This part hangs under a rover's frame rail, and carries two wishbones and a wheel's drive shaft. Datum: the shaft's universal joint; x along the rail, y outward, z up.

- Rail: underside at z = 14.5, from y = -26 to -6; holes for M4 screws at x = ±15, y = -16. A screw head with a 15 mm washer hangs 4 mm below it at x = 0, y = -16.
- Wishbones: 4 mm pins along x at y = 0, z = ±19; legs start at x = ±20.3.
- Shaft: 6 mm, in a 6 x 13 x 5 bearing from y = -23 to -18.
- Turning yoke: 16 mm across, outward from y = -17; an 8 mm neck reaches back to the bearing. A key must reach its set screw from below at y = -12.5.
- Half shaft: swings 17° down and 13° up.
- Loads: 300 N outward on the lower pin, 140 N inward on the upper.
- Outdoors.
- Six a year.

Bearing seat, pin holes and rail face must agree with each other, so I mill them in one block of 6061-T6, from both sides, and ream the pin holes in a jig.

The block is 40 mm wide, to fit between the legs. At each pin a pocket leaves two ears 8 mm thick. Half of 300 N on a 4 mm pin is 150 / (4 x 8) = 4.7 MPa per ear. The upper ears also stand against the rail's outer face.

The bearing presses into a 12.99 mm seat against a 3 mm lip with an 11 mm hole. Outside it an 18 mm bore clears the yoke by 1 mm all round. A 5 mm hole from below leads the key to the set screw.

Two M4 threads, 8 mm deep, meet the rail's screws. The arms' moment of about 10.7 N m over 10 mm gives some 535 N per screw. A 16 mm recess, 4.3 mm deep, takes the hanging screw head and washer. Below the rail the inner part tapers to save weight.

The part in CadQuery (millimetres):

```python
"""Bulkhead. Its origin is the inner universal joint, midway between the two arm pins."""

from math import radians, sin
import cadquery as cq

PROFILE = 20
HALF = PROFILE / 2
WIDE_WASHER_D = 15
RAIL_Y, RAIL_Z = 115, 120
RAIL_OUT = RAIL_Y + HALF
TYRE_R = 75
BEARING_W = 5
SEAT_686 = 12.99
ARM_Y = 131
ARM_LENGTH = 118
ARM_Z = 19
DROOP = 10
AXLE_Z = TYRE_R + ARM_LENGTH * sin(radians(DROOP))
UNDER_RAIL = RAIL_Z - HALF - AXLE_Z
BULKHEAD_W = 40
BULKHEAD_EAR = 8
BULKHEAD_SCREW_X = 15
ARM_PIN_D = 4
FORK_D = 16
YOKE_SCREW = 12.5
OUTPUT_BEARING = 18
KEY_HOLE = 5
LEAD = 0.5  # lead-in of seats and bores

side, back, step, middle = BULKHEAD_W / 2, RAIL_Y - HALF - ARM_Y, RAIL_OUT - ARM_Y, RAIL_Y - ARM_Y
lug = ARM_Z + 5

body = (
    cq.Workplane("YZ")
    .polyline([(step, -lug), (5, -lug), (5, -12), (-2, -12), (-2, 12), (5, 12), (5, lug), (step, lug)])
    .close()
    .extrude(side, both=True)
)
housing = (
    cq.Workplane("ZX", origin=(0, back, 0))
    .polyline([(UNDER_RAIL, -side), (4, -side), (-12, -6), (-12, 6), (4, side), (UNDER_RAIL, side)])
    .close()
    .extrude(step - back)
)
body = body.union(housing)

# leaves two ears for each pin
gap = (
    cq.Workplane("XY", origin=(0, step, UNDER_RAIL))
    .box(2 * (side - BULKHEAD_EAR), 5 - step, 2 * lug - UNDER_RAIL, centered=(True, False, False))
    .edges("|Y")
    .fillet(4.2)
)
body = body.cut(gap).cut(gap.mirror("XY"))

# room for the fork, bearing 686 with its lead-in, and the shaft
mouth = 0.5 - OUTPUT_BEARING
seat_floor = -OUTPUT_BEARING - BEARING_W
shaft_bore = (
    cq.Workplane("XY")
    .polyline([
        (0, back),
        (11 / 2, back),
        (11 / 2, seat_floor),
        (SEAT_686 / 2, seat_floor),
        (SEAT_686 / 2, mouth - LEAD),
        (SEAT_686 / 2 + LEAD, mouth),
        (FORK_D / 2 + 1, mouth),
        (FORK_D / 2 + 1, 0),
        (0, 0),
    ])
    .close()
    .revolve(360, (0, 0, 0), (0, 1, 0))
)
body = body.cut(shaft_bore)

# for the yoke's set screw and its key
key_hole = cq.Workplane("XY", origin=(0, -YOKE_SCREW, -lug)).circle(KEY_HOLE / 2).extrude(lug)
arm_pins = (
    cq.Workplane("YZ")
    .pushPoints([(0, -ARM_Z), (0, ARM_Z)])
    .circle((ARM_PIN_D + 0.05) / 2)
    .extrude(side, both=True)
)
under_rail = cq.Plane(origin=(0, middle, UNDER_RAIL))
screws = (
    cq.Workplane(under_rail)
    .pushPoints([(-BULKHEAD_SCREW_X, 0), (BULKHEAD_SCREW_X, 0)])
    .circle(4 / 2)
    .extrude(-8)
)
# room for the screw head and washer under the rail
washer_room = cq.Workplane(under_rail).circle((WIDE_WASHER_D + 1) / 2).extrude(-4.3)

result = body.cut(key_hole).cut(arm_pins).cut(screws).cut(washer_room)
```
